Four of these air-driven soft fingers grip round parts from above. Datum: the underside of the finger's housing; x outward from the bracket's inner face, depth downward.

- It curls inward at 100 kPa, opens at -80 kPa and survives 120 kPa.
- Four pads must hold 0.6 kg in a lift of 1.5 g, which takes 14.7 N. So with the pad held 4 mm outward of its rest it must press with 4.6 N at 100 kPa (dry part, friction 0.8); at 8 mm, with 7.4 N (oiled part, 0.5).
- Under vacuum the pad must open at least 10 mm, 14 mm above its tip.
- The housing traps a root from x = 4.5 to 29.5 mm and 4.2 to 24.5 mm above the datum, 22.2 mm wide at the front and narrowing by 2° a side to 20.5 mm at the back. The opening below it ends at x = 18.5 mm.
- A stiff insert goes into the root from above and seals against a 2 mm wall. Air enters through the back wall, 18.5 mm up.
- Length below the housing at most 65 mm. Food contact, light oil, one million cycles; 4,000 a year.

One piece has to be actuator, hinge and spring, so the finger is a bellows with a stiff front. Three ribs with 2 mm flanks unfold under pressure, while a pad 4 to 5 mm thick hardly stretches; the difference curls the finger inward. Vacuum folds the ribs and opens it. The pad forces and the opening are estimates until a finger is tested. A finger 55.5 mm long should press with 2.8 N at rest, 4.6 N at 4 mm and 6.9 N at 8 mm, which is 0.5 N too little for an oiled part. So the finger is 2.5 mm shorter. It grips about 7 mm above its tip, which is then 46 mm below the housing instead of 48.5 mm. The 2.8 N from the air grows as the lever shrinks, to 2.95 N; what the outward bending adds grows with the square, from 1.8 to 2.00 N at 4 mm and from 4.1 to 4.56 N at 8 mm. That makes 4.95 N at 4 mm and 7.5 N at 8 mm, enough for dry and oiled parts. The price is some opening: 14 mm above the tip it falls by 0.4 mm per mm of length, from 11.3 to 10.3 mm. Both the force at 8 mm and the opening have little to spare, so the test must measure them.

The finger hangs 53 mm below the housing and is 24 mm wide, narrowing to 15 mm at the tip. Cross grooves 0.9 mm deep and fine ridges at the tip texture the pad.

Food-grade silicone of 65 Shore A is pressed round a core. The core leaves through the neck, which must stretch over it, so a high-tear grade is needed. The air space has 1.5 mm rounded edges and the neck has coves at both ends, because cracks would start at sharp corners. Life is still to be tested.

The hollow root has 2 mm walls and a 4 mm air hole.

CAD program (build123d, mm):

```python
"""Finger."""

import functools
import math
from build123d import *

LEG_T = 4.5
HOUSING_BACK = 33.5
SIDE_DRAFT = 2
PORT_Z = 18.5
ROOT_BACK, ROOT_W, ROOT_R, ROOT_WALL, ROOT_LOW, ROOT_TOP = 29.5, 22.2, 3.5, 2, 4.2, 24.5
ROOT_FRONT_R = 0.5  # the root fills the corners between housing and bracket, so the seal is backed all round
NECK_BACK = 18.5
NECK_R = 6.5
AIR_HOLE_D = 4
NECK_FOOT_R, NECK_HEAD_R = 0.8, 1.5  # the neck's coves, which the housing's notch follows
FINGER_L, FINGER_W, TIP_W, TAPER_FROM = 53, 24, 15, 42  # longer, it presses too weakly on oiled parts; shorter, it opens too little
BACK_FROM, RIB_EDGE_R, RIB_DRAFT, SEAM_STEP, SEAM_W = 6.5, 2.2, 3, 0.2, 0.7
PAD_STEP = 4.5  # where the pad stands out from the root
PAD_FACE = [(3.2, PAD_STEP), (4.0, 13), (4.6, 22), (4.6, 31), (3.9, 38), (3.0, 46), (2.9, 51), (2.9, FINGER_L)]
PAD_BACK = [(8.1, -3), (9.0, 6), (9.9, 16), (10.4, 26), (10.1, 35), (9.1, 42), (7.6, 48.5), (5.5, FINGER_L)]
GROOVE_FIRST, GROOVE_PITCH, GROOVES, GROOVE_L, GROOVE_W, GROOVE_DEEP = 12, 7, 5, 16, 3.5, 0.9
RIDGE_FIRST, RIDGE_PITCH, RIDGES, RIDGE_L, RIDGE_W, RIDGE_DEEP = 44.5, 1.8, 5, 12, 0.9, 0.4
FIELD_W, FIELD_END = 18, 7.5  # the sunk field at the pad's top
RIBS = [
    ((18.6, -2.0), (17.2, -2.0)), ((18.9, -0.6), (17.4, 0.0)), ((20.2, 0.3), (18.6, 1.9)),
    ((23.0, 0.5), (22.0, 2.5)), ((26.8, 1.0), (26.4, 2.7)), ((30.3, 2.2), (30.2, 2.8)), ((32.4, 3.8), (32.3, 3.9)), ((32.9, 6.3), (32.8, 6.3)),
    ((32.4, 8.8), (32.3, 8.7)), ((30.3, 10.7), (30.2, 9.8)), ((26.8, 12.3), (26.4, 10.3)), ((23.4, 12.7), (22.4, 10.7)), ((21.1, 12.8), (19.0, 11.4)), ((20.3, 13.6), (17.9, 13.7)),
    ((21.2, 14.4), (19.2, 16.1)), ((23.9, 14.5), (22.9, 16.7)), ((27.6, 15.0), (27.2, 16.9)), ((31.2, 16.5), (31.1, 17.1)), ((33.3, 18.1), (33.2, 18.2)), ((33.8, 20.6), (33.7, 20.6)),
    ((33.3, 23.1), (33.2, 23.0)), ((31.2, 25.0), (31.1, 24.1)), ((27.6, 26.8), (27.2, 24.7)), ((24.1, 27.5), (23.1, 25.1)), ((21.7, 27.6), (19.7, 25.9)), ((20.9, 28.5), (18.5, 28.3)),
    ((21.8, 29.4), (19.8, 30.8)), ((24.5, 29.7), (23.6, 31.9)), ((27.8, 31.1), (27.3, 32.9)), ((31.1, 33.3), (30.9, 34.0)), ((33.0, 35.3), (32.9, 35.4)), ((33.4, 38.0), (33.3, 38.0)),
    ((33.0, 41.0), (32.9, 40.7)), ((30.9, 42.8), (30.7, 42.1)), ((26.2, 43.4), (26.0, 42.3)), ((21.6, 43.6), (21.2, 42.5)), ((17.8, 45.0), (17.2, 43.4)),
    ((14.8, 48.2), (14.2, 45.1)), ((11.7, 50.3), (11.6, 46.8)), ((8.9, 51.4), (8.8, 47.9)), ((5.0, 51.5), (6.2, 48.2)),
]
ROOM = [
    ((21.5, -7.7), (20.5, -7.7)), ((18.2, -6), (17.2, -6)), ((16.6, -3.8), (15.4, -3.8)), ((16.4, -1.7), (15.2, -1.7)), ((16.9, 0.7), (15.7, 1.1)), ((19.4, 2.2), (18, 3.3)),
    ((22.6, 2.5), (21.2, 3.9)), ((25.8, 2.9), (24, 4.2)), ((29, 4.1), (26.6, 4.5)), ((30.3, 6.3), (28.2, 6.4)), ((29, 8.8), (26.6, 8.4)), ((25.8, 10.3), (24, 8.8)), ((23, 10.7), (21.3, 9.2)),
    ((19.9, 11.2), (18.2, 10.2)), ((18.3, 13.7), (16.4, 13.7)), ((20, 16.1), (18.4, 17.2)),
    ((23.4, 16.5), (21.8, 18)), ((26.6, 16.9), (24.6, 18.3)), ((29.8, 18.3), (27.3, 18.7)), ((31.1, 20.6), (28.9, 20.7)), ((29.8, 23.1), (27.3, 22.7)), ((26.6, 24.8), (24.6, 23.2)), ((23.7, 25.5), (21.9, 23.8)),
    ((20.5, 26), (18.8, 24.9)), ((18.9, 28.6), (17, 28.4)), ((20.6, 31.1), (19, 32)),
    ((23.7, 31.6), (22.2, 33.1)), ((26.5, 32.8), (24.7, 33.9)), ((29.3, 34.9), (27, 35.2)), ((30.4, 37.6), (28.2, 37.4)), ((29, 39.9), (26.8, 39.3)), ((25.4, 40.6), (23.8, 39.7)), ((21, 40.9), (20.2, 40)),
    ((16.4, 42.3), (16, 41.1)), ((13, 44.8), (13, 42.7)), ((10.5, 45.5), (10.5, 43.3)), ((8.6, 42.9), (8.6, 41.2)),
]
ROOM_FRONT = [(8.5, 37.5), (9, 31), (9.1, 24), (8.7, 16), (8.3, 9), (7.6, 3), (7, -2), (6.8, -5), (6.8, -7.7)]
ROOM_W, ROOM_FLARE, ROOM_EDGE_R = 18, 0.6, 1.5  # its width at the housing, how it widens to the tip, and its edges
INSERT_LOW = ROOT_LOW + ROOT_WALL


def tan(degrees):
    return math.tan(math.radians(degrees))


def corner_arcs(corners):
    """For each corner (x, y, radius) of a closed outline: where its arc starts, its middle and its end."""
    arcs = []
    for k, (x, y, radius) in enumerate(corners):
        at = Vector(x, y)
        back, on = ((Vector(*c[:2]) - at).normalized() for c in (corners[k - 1], corners[(k + 1) % len(corners)]))
        half = math.acos(back.dot(on)) / 2
        run = radius / math.tan(half)
        arcs.append((at + back * run, at + (back + on).normalized() * radius * (1 / math.sin(half) - 1), at + on * run))
    return arcs


def rounded_outline(corners):
    """A face from corners (x, y, radius)."""
    arcs, edges = corner_arcs(corners), []
    for before, (start, middle, end) in zip(arcs[-1:] + arcs, arcs):
        if (start - before[2]).length > 1e-6:
            edges.append(Edge.make_line(before[2], start))
        if (end - start).length > 1e-6:
            edges.append(Edge.make_three_point_arc(start, middle, end))
    face = Face(Wire(edges))
    return face if face.normal_at().Z > 0 else -face


def root_outline(inset=0.0, back=ROOT_BACK, back_r=ROOT_R, front=LEG_T, front_r=ROOT_R):
    """The finger's root from above, which follows the housing's draft."""
    half = lambda x: ROOT_W / 2 - inset - (x - LEG_T) * tan(SIDE_DRAFT)
    x0, x1 = front + inset, back - inset
    r0, r1 = max(front_r - inset, 0), back_r - inset
    return rounded_outline([(x0, -half(x0), r0), (x1, -half(x1), r1), (x1, half(x1), r1), (x0, half(x0), r0)])


@functools.cache
def coved_neck(front=LEG_T):
    """The finger's neck with a cove all round at each end."""
    with BuildPart(mode=Mode.PRIVATE) as spool:
        extrude(root_outline(back=NECK_BACK, back_r=NECK_R, front=front), ROOT_LOW)
        with BuildSketch(Plane.XY.offset(-1), Plane.XY.offset(ROOT_LOW)):
            Rectangle(2 * HOUSING_BACK, HOUSING_BACK)
        extrude(amount=1)
        for z, radius in ((0, NECK_FOOT_R), (ROOT_LOW, NECK_HEAD_R)):
            fillet(spool.edges().filter_by_position(Axis.Z, z, z).filter_by(lambda e: e.length < HOUSING_BACK), radius)
    return spool.part


def inset_rows(points, by):
    """Points of a section's outline, of the back or the air space, moved inward."""
    out = []
    for k, (x, d) in enumerate(points):
        before, after = points[max(k - 1, 0)], points[min(k + 1, len(points) - 1)]
        a, b = Vector(x - before[0], d - before[1]), Vector(after[0] - x, after[1] - d)
        way = sum((v.normalized() for v in (a, b) if v.length), Vector()).normalized()
        out.append((x - by * way.Y, d + by * way.X))
    return out


def section_points(rows, swell, inset):
    """A lengthwise section's points. swell: 1 in the middle, 0 beside the rounded edge."""
    return inset_rows([(e[0] + (m[0] - e[0]) * swell, e[1] + (m[1] - e[1]) * swell) for m, e in rows], inset)


def section_wire(line, *corners):
    """A curve through the line's points, closed straight across by way of the corners."""
    back = [line[-1], *corners, line[0]]
    return Wire([Edge.make_spline(line, parameters=list(range(len(line)))), *(Edge.make_line(a, b) for a, b in zip(back, back[1:]))])


def back_section(across, swell, inset):
    """A section of the ribbed back. across: -1 to 1 over its width."""
    place = lambda x, d: Vector(x, across * (FINGER_W / 2 - SEAM_STEP - (x - BACK_FROM) * tan(RIB_DRAFT)), -d)
    points = section_points(RIBS, swell, inset)
    return section_wire([place(*p) for p in points], place(BACK_FROM, points[0][1]))


def room_section(across, swell, inset):
    """A section of the air space."""
    place = lambda x, d: Vector(x, across * (ROOM_W / 2 - (x - BACK_FROM) * tan(RIB_DRAFT) + d * tan(ROOM_FLARE)), -d)
    return section_wire([place(*p) for p in section_points(ROOM + [(p, p) for p in ROOM_FRONT], swell, inset)])


def crowned_loft(section, width, edge_r):
    """A solid through lengthwise sections, crowned across its width and rounded at both edges."""
    edge = 1 - edge_r / (width / 2)
    crown = [(edge * f, 1 - f * f, 0) for f in (0, 0.25, 0.5, 0.75, 1)]
    rounding = [(edge + (1 - edge) * math.sin(a), -0.25 * math.sin(a), edge_r * (1 - math.cos(a))) for a in (math.radians(40), math.radians(80))]
    stations = crown + rounding
    return Solid.make_loft([section(*s) for s in [(-a, s, i) for a, s, i in stations[:0:-1]] + stations])


def pad_curve(rows, shift=0.0):
    return Edge.make_spline([Vector(x + shift, -d) for x, d in rows])


def pad_layer(shift):
    """All that lies in front of the pad's face, moved in by shift, seen from the side."""
    face = pad_curve(PAD_FACE, shift)
    a, b = face.position_at(0), face.position_at(1)
    corners = [b, Vector(0, b.Y), Vector(0, a.Y), a]
    return Face(Wire([face, *(Edge.make_line(p, q) for p, q in zip(corners, corners[1:]))]))


def seam_band():
    """The ridge that the mould's parting leaves along the pad's back edge, seen from the side."""
    near, far = (pad_curve(PAD_BACK, shift).trim(0.02, 0.78) for shift in (-SEAM_W + 0.15, 0.15))
    return Face(Wire([near, far, *(Edge.make_line(near.position_at(t), far.position_at(t)) for t in (0, 1))]))


@functools.cache
def finger_body():
    """The finger's outside: ribbed back, pad, neck and root."""
    half = FINGER_W / 2
    with BuildPart(mode=Mode.PRIVATE) as finger:
        add(crowned_loft(back_section, FINGER_W, RIB_EDGE_R))
        with BuildSketch(Plane.XZ):
            with BuildLine():
                add([pad_curve(PAD_FACE), pad_curve(PAD_BACK)])
                Polyline((PAD_FACE[0][0], -PAD_STEP), (LEG_T, -PAD_STEP), (LEG_T, -PAD_BACK[0][1]), (PAD_BACK[0][0], -PAD_BACK[0][1]))
                Line((PAD_FACE[-1][0], -FINGER_L), (PAD_BACK[-1][0], -FINGER_L))
            make_face()
        extrude(amount=half, both=True)
        extrude(Plane.XZ * seam_band(), half + SEAM_STEP, both=True)
        split(bisect_by=Plane.XY, keep=Keep.BOTTOM)
        taper = (half - TIP_W / 2) / (FINGER_L - TAPER_FROM)
        with BuildSketch(Plane.YZ):
            Polygon((half + 2 * taper, 2 - TAPER_FROM), (TIP_W / 2 - taper, -FINGER_L - 1), (half + 2 * taper, -FINGER_L - 1), align=None)
            mirror(about=Plane.YZ)
        extrude(amount=HOUSING_BACK, mode=Mode.SUBTRACT)
        with BuildPart(mode=Mode.PRIVATE) as grooves:
            with BuildSketch(Plane.YZ):
                with Locations(*[(0, -GROOVE_FIRST - k * GROOVE_PITCH) for k in range(GROOVES)]):
                    RectangleRounded(GROOVE_L, GROOVE_W, GROOVE_DEEP)
                with Locations((0, -PAD_STEP)):
                    RectangleRounded(FIELD_W, 2 * (FIELD_END - PAD_STEP), 2 * GROOVE_DEEP)
            extrude(amount=BACK_FROM)
            extrude(Plane.XZ * pad_layer(GROOVE_DEEP), half, both=True, mode=Mode.INTERSECT)
        with BuildPart(mode=Mode.PRIVATE) as ridges:
            with BuildSketch(Plane.YZ):
                with Locations(*[(0, -RIDGE_FIRST - k * RIDGE_PITCH) for k in range(RIDGES)]):
                    SlotOverall(RIDGE_L, RIDGE_W)
            extrude(amount=BACK_FROM)
            extrude(Plane.XZ * pad_layer(RIDGE_DEEP), half, both=True, mode=Mode.INTERSECT)
        add([grooves.part, ridges.part], mode=Mode.SUBTRACT)
        with BuildPart(mode=Mode.PRIVATE) as neck:
            extrude(finger.faces().filter_by(Plane.XY).group_by(Axis.Z)[-1], ROOT_LOW / 2, dir=(0, 0, 1))
            extrude(Plane.XY.offset(ROOT_LOW / 2) * root_outline(), ROOT_LOW / 2)
            add(coved_neck(), mode=Mode.INTERSECT)
        add(neck.part)
        extrude(Plane.XY.offset(ROOT_LOW) * root_outline(front_r=ROOT_FRONT_R), ROOT_TOP - ROOT_LOW)
    return finger.part


@functools.cache
def finger_room(top=ROOT_TOP + 1):
    """The air space: three chambers on one channel, the passage through the neck, and the root's mouth."""
    with BuildPart(mode=Mode.PRIVATE) as room:
        add(crowned_loft(room_section, ROOM_W, ROOM_EDGE_R))
        extrude(Plane.XY.offset(INSERT_LOW) * root_outline(ROOT_WALL), top - INSERT_LOW)
    return room.part


with BuildPart() as finger:
    add(finger_body())
    add(finger_room(), mode=Mode.SUBTRACT)
    with Locations(Plane((ROOT_BACK, 0, PORT_Z), z_dir=(1, 0, 0))):
        Hole(AIR_HOLE_D / 2, 2 * ROOT_WALL)

result = finger.part
```
